Background: the two middle legs on the left of a walking toy move as one, carried by two parallel knee pins.

Requirements, in mm from the front pin's axis and the face where its shoulder stops (rear, up, outboard):
- Pins at (0, 0) and (28, 0), pressed from inboard. Tails are knurled, 2.2 in diameter and 3.3 long.
- Second leg: a thigh channel, about 4 wide inside, pointing 27° forward of outboard. Seat centre (-4.7, 8.3, 1.7), between cross ribs 5.5 apart.
- Third leg: it has no thigh. Its shin channel points 27° behind outboard, leans 7°, and seats at (31.8, 1.8, 7.2).
- Both legs are polycarbonate and stay on for good.
- Worst load: 10 N up at the third foot, at (42, -56, 28).
- Clear, since the mechanism is on show. Used indoors.
- Yearly need: 200,000.

Here the legs reach outward more than fore and aft, so twist matters more than bending. The third foot stands about 26 mm outboard of the beam's middle and twists it with 10 x 26 = 260 N mm. A girder of 4.4 x 3.6 mm keeps this to about 25 MPa of shear, even if all of it passes from one pin to the other. The girder dips 3.2 mm between the pins.

The third shin sits directly on the rear pin's boss, through a wide collar that runs into its tenon, so no slim arm carries that load. The second leg's thigh seats on a short, solid heel that rises from the front boss.

Clear PC shows the works and takes solvent cement. Both tenons are cut to the inside of their channels, to give the cement full faces. The bosses are 5.9 mm across, 4.3 mm long and closed outside. Their bores are 0.015 mm under the pin tails, lest they craze.

The model, in build123d:

```python
"""Left outer beam: X to the rear, Y up, Z outboard.

The origin is on the front pin's axis, 34.4 mm inboard of the face where the pin's shoulder stops.
"""

import cmath
import math
from functools import cache
from build123d import *

DRAFT = math.tan(math.radians(1))
PLAY = 0.2  # between mouldings that slide or only pass each other
STEEL_GRIP = 0.015  # interference of steel pins, low lest the PC craze; a knurl's crests stand proud of it
LEAD, PIN_LEAD = 0.3, 0.15  # lead-in of bores and shaft ends, and of the close pivots
POST_Y = 14
TIE = 2 * POST_Y
REAR_KNEE = {"inner": 23.3 - 3j, "outer": complex(TIE)}  # seen from the beam's front knee
SIDES = {"left": 1, "right": -1}
EYE_D = 5.9
BAR = (3.4, 2.5)
GIRDER = (4.4, 3.6)
PIN_JOURNAL = 5.4
PIN_TAIL_D = 2.2
PIN_TAIL = 3.3
PIN_BOSS = PIN_TAIL + 1
KNEE_X = {"inner": 15.9, "outer": 29}


def polar(r, degrees):
    return cmath.rect(r, math.radians(degrees))


FLARE, SHELL_WALL, CROWN_WALL = 0.12, 1.2, 1.5
TIBIA_ROWS = {"front": [(-15, 1, 1.9, 2), (0, 0.3, 1.9, 2), (5, -1.3, 1.8, 1.9), (41, -33, 1.5, 1.2)],
              "side": [(-15, -0.8, 1.6, 1.7), (0, 0.2, 1.8, 1.8), (4.5, -0.8, 1.7, 1.7), (33, -18.4, 1.5, 1.2)]}
TIBIA_EDGE = {"front": [(-33, 39.3), (-35.6, 34), (-32.6, 31), (-30.8, 30.6), (-16.9, 15), (-16.6, 9.3), (-9.5, 1.7), (-10.2, 1), (-10.1, -2.6), (-6.1, -7.4), (-2.4, -12.6)],
              "side": [(-18.9, 31.5), (-21.3, 27.2), (-20.2, 23.7), (-18.8, 23.3), (-13.3, 15.5), (-13.6, 9.8), (-10.2, 3.8), (-10.6, 0.4), (-4, -12.2)]}
WEB_DEPTH = 4.5
TENON = {"front": (-7.5, -13), "side": (-10.5, -16), "rear": (-13.5, -20.5)}
TENON_Z, RIB_T = 19.5, 1.3
FEMUR_ROWS = {"front": [(-1, 0.3, 1.6, 1.4), (6, -2.4, 1.6, 1.4), (23, -13, 1.6, 1.2)],
              "side": [(-1, 0.1, 1.6, 1.4), (8, -1.3, 1.6, 1.4), (24, -8.2, 1.5, 1.2)],
              "rear": [(-1, -0.3, 1.6, 1.4), (3, 1.4, 1.6, 1.4), (10, 0.2, 1.6, 1.4), (26, -9, 1.5, 1.2)]}
FEMUR_EDGE = {"front": [(0, -7.4), (-5, -9.6), (-7.8, -9), (-10.2, -10.4), (-15.2, -14.2), (-17.6, -14.2), (-20.8, -12.6)],
              "side": [(0, -8.5), (-5.5, -9.5), (-11, -8.8), (-16.8, -10.8), (-21, -9)],
              "rear": [(0, -8.6), (-6, -8.2), (-11, -11), (-17, -12.2), (-24.5, -9.8)]}
FEMUR_AT = {"front": (-37.4, 0.9, 40.7), "side": (-21.6, 0, 33.2)}
FEMUR_YAW = {"front": -14, "side": 0}
LEGS = {1: ("inner", "front", (-65.8, -11.4, 41.3), -62, 0, "front"),
        2: ("outer", "side", (-20.5, -18.9, 67.1), -27, 0, "side"),
        3: ("outer", "side", (40, -19.2, 57.6), 27, 7, None),
        4: ("inner", "side", (65.2, -20.5, 25.8), 80, -3, "rear")}


def xy(p):
    return (p.real, p.imag) if isinstance(p, complex) else tuple(p)


def sketch(points, on=Plane.XY):
    with BuildSketch(on) as outline:
        Polygon(*points, align=None)
    return outline.sketch


def slab(points, z0, z1, on=Plane.XY, mode=Mode.ADD):
    extrude(sketch(points, on.offset(z0)), z1 - z0, dir=on.z_dir, mode=mode)


def turned(profile, at=(0, 0), on=Plane.XY, mode=Mode.ADD):
    """A profile of (radius, height), revolved about the plane's normal."""
    origin = on.from_local_coords((*xy(at), 0))
    section = Plane(origin, x_dir=on.x_dir, z_dir=-on.y_dir)
    revolve(sketch(profile, section), Axis(origin, on.z_dir), mode=mode)


def barrel(at, d, z0, z1, widest, draft=DRAFT, edge=LEAD):
    """A round that is drafted both ways from the parting, with both ends chamfered."""
    low, high = d / 2 - draft * (widest - z0), d / 2 - draft * (z1 - widest)
    turned([(0, z0), (low - edge, z0), (low, z0 + edge), (d / 2, widest), (high, z1 - edge), (high - edge, z1), (0, z1)], at)


def bore(at, d, mouth, end, lead=LEAD, draft=0, on=Plane.XY):
    """A hole with a lead-in at its mouth, narrowing by the draft toward its end."""
    way = math.copysign(1, end - mouth)
    start = [(d / 2 + lead, mouth), (d / 2, mouth + way * lead)] if lead else [(d / 2, mouth)]
    turned([(0, mouth), *start, (d / 2 - draft * abs(end - mouth), end), (0, end)], at, on, Mode.SUBTRACT)


def bar(path, width=BAR[0], thickness=BAR[1]):
    """A six-sided bar along rows of (X, Y, Z) or (X, Y, Z, width), with its ridges on the parting; gives the corners of its end."""
    spots = [complex(*row[:2]) for row in path]
    ways = [(b - a) / abs(b - a) for a, b in zip(spots, spots[1:])]
    climbs = [abs(b[2] - a[2]) / abs(q - p) for a, b, p, q in zip(path, path[1:], spots, spots[1:])]
    sections = []
    for k, (row, spot) in enumerate(zip(path, spots)):
        before, after = max(k - 1, 0), min(k, len(ways) - 1)
        mitre = 1j * (ways[before] + ways[after]) / (1 + (ways[before] / ways[after]).real)
        ridge = (row[3] if len(row) > 3 else width) / 2
        half = thickness / 2 * (1 + 0.15 * min(climbs[before], climbs[after]))
        corners = [(ridge, 0), (ridge - 0.55, half), (0.55 - ridge, half), (-ridge, 0), (0.55 - ridge, -half), (ridge - 0.55, -half)]
        sections.append([(*xy(spot + mitre * across), row[2] + up) for across, up in corners])
    loft([Face(Wire.make_polygon(section)) for section in sections], ruled=True)
    return sections[-1]


def handed(part, side):
    return part if side == "left" else mirror(part, Plane.XZ)


def middle(span):
    return (span[0] + span[1]) / 2


def knee_boss(beam):
    start = KNEE_X[beam] + PIN_JOURNAL
    return start, start + PIN_BOSS


def pin_socket(at, face):
    """A blind bore for a pivot pin's tail; the pin's shoulder stops on the face."""
    bore(at, PIN_TAIL_D - STEEL_GRIP, face, face + PIN_TAIL + PLAY, lead=PIN_LEAD)


SIDE_VIEW = Plane.XZ
FEMUR_WAY = Plane((0, 0, 0), x_dir=(0, 0, 1), z_dir=(-1, 0, 0))


def channel(rows, hollow=False, on=Plane.XY, depth=24):
    """The body of a leg shell, or the room in it: a crown with bevels and flaring flanks."""
    sections = []
    for place, crown, land, bevel in rows:
        corners = [(0, land), (bevel, land + bevel), (depth, land + bevel + FLARE * (depth - bevel))]
        if hollow:
            corner = bevel + SHELL_WALL / 2
            wide = land + corner - SHELL_WALL * math.sqrt(2)
            corners = [(CROWN_WALL, wide - corner + CROWN_WALL), (corner, wide), (depth + 1, wide + FLARE * (depth + 1 - corner))]
        half = [(crown - back, across) for back, across in corners]
        sections.append(sketch([*half, *((u, -w) for u, w in reversed(half))], on.offset(place)))
    with BuildPart() as body:
        loft(sections, ruled=True)
    return body.part


def across(points, width=24):
    with BuildPart() as block:
        slab(points, -width / 2, width / 2, SIDE_VIEW)
    return block.part


def crown_at(rows, place):
    a, b = next((a, b) for a, b in zip(rows, rows[1:]) if place <= b[0])
    return a[1] + (b[1] - a[1]) * (place - a[0]) / (b[0] - a[0])


def rib_outline(rows, place, thickness):
    """A drafted rib across a channel, as (height, place along it)."""
    crown, half = crown_at(rows, place), thickness / 2
    return [(crown + 1, place - half), (crown + 1, place + half), (crown - WEB_DEPTH, place + half - 0.1), (crown - WEB_DEPTH, place - half + 0.1)]


@cache
def tibia_room(kind):
    room = channel(TIBIA_ROWS[kind], True)
    return room - across(rib_outline(TIBIA_ROWS[kind], TENON_Z - RIB_T / 2, RIB_T)) if kind == "side" else room


@cache
def femur_room(kind):
    near, far = TENON[kind]
    ribs = [across([(-place, z) for z, place in rib_outline(FEMUR_ROWS[kind], -s, RIB_T)]) for s in (near + RIB_T / 2, far - RIB_T / 2)]
    return channel(FEMUR_ROWS[kind], True, FEMUR_WAY) - ribs


def tibia_zone(kind):
    edge = TIBIA_EDGE[kind]
    return across([(8, edge[0][1]), *edge, (8, edge[-1][1])])


def femur_zone(kind):
    edge = FEMUR_EDGE[kind]
    return across([(edge[0][0], 9), *edge, (edge[-1][0] + 0.5, 9)])


def tibia_wall(kind):
    """Where nothing that sits in the tibia may reach."""
    return tibia_zone(kind) - tibia_room(kind)


def femur_wall(kind):
    return femur_zone(kind) - femur_room(kind)


def femur_place(kind, side="left"):
    """The femur within its leg; the front one is turned toward straight ahead."""
    u, w, z = FEMUR_AT[kind]
    return Location((u, w * SIDES[side], z), (0, 0, FEMUR_YAW[kind] * SIDES[side]))


def leg_place(number, side="left"):
    """A leg within its beam."""
    _, _, at, way, tilt, _ = LEGS[number]
    flat, up = Vector(math.sin(math.radians(way)), 0, math.cos(math.radians(way))), Vector(0, 1, 0)
    c, s = math.cos(math.radians(tilt)), math.sin(math.radians(tilt))
    turn = lambda v: Vector(v.X, v.Y * SIDES[side], v.Z)
    return Location(Plane(turn(Vector(at)), x_dir=turn(flat * c + up * s), z_dir=turn(up * c - flat * s)))


def beam_bosses(beam):
    span = knee_boss(beam)
    for at in ((0, 0), REAR_KNEE[beam]):
        barrel(at, EYE_D, *span, middle(span))


def beam_bores(beam):
    span = knee_boss(beam)
    for at in ((0, 0), REAR_KNEE[beam]):
        pin_socket(at, span[0])


def tenon(root, place, corners, wall, half=2.2):
    """An arm's end: it grows from the points root into the room of a leg shell, where it is glued."""
    with BuildPart() as end:
        ConvexPolyhedron([*root, *(spot(place, u, z, way * half) for u, z in corners for way in (1, -1))])
        add(place * wall, mode=Mode.SUBTRACT)
    add(end.part)


def femur_tenon(root, place, kind, heights):
    """heights: its lower and upper corner at the near rib, and its upper and lower at the far one."""
    near, far = TENON[kind]
    tenon(root, place, list(zip((near, near, far, far), heights)), femur_wall(kind))


def spot(place, u, z, w=0):
    return tuple((place * Location((u, w, z))).position)


@cache
def make_outer_beam(side):
    level, knee = middle(knee_boss("outer")), REAR_KNEE["outer"]
    femur = leg_place(2) * femur_place("side")
    heel = [spot(femur, u, -12, w) for u in (-15, -11.6) for w in (1.6, -1.6)]
    with BuildPart() as beam:
        beam_bosses("outer")
        bar([(0, 0, level), (6, -3.2, level), (knee.real - 9, -3.2, level), (*xy(knee), level)], *GIRDER)
        ConvexPolyhedron([*heel, *((0, y, level + up) for y in (-2.6, 1.8) for up in (1.4, -1.4))])
        femur_tenon(heel, femur, "side", (-9, -2, -4, -9.4))
        collar = [(*xy(knee + polar(r, angle)), level - 0.4) for r, angle in ((2.6, -110), (3.6, -55), (3.6, 0), (3.6, 55), (2.6, 110), (1.5, 180))]
        tenon(collar, leg_place(3), [(-11, TENON_Z), (-14.5, TENON_Z), (-16, 28), (-19.5, 25)], tibia_wall("side"))
        add(leg_place(3) * tibia_wall("side"), mode=Mode.SUBTRACT)
        beam_bores("outer")
    return handed(beam.part, side)


result = make_outer_beam('left')
```
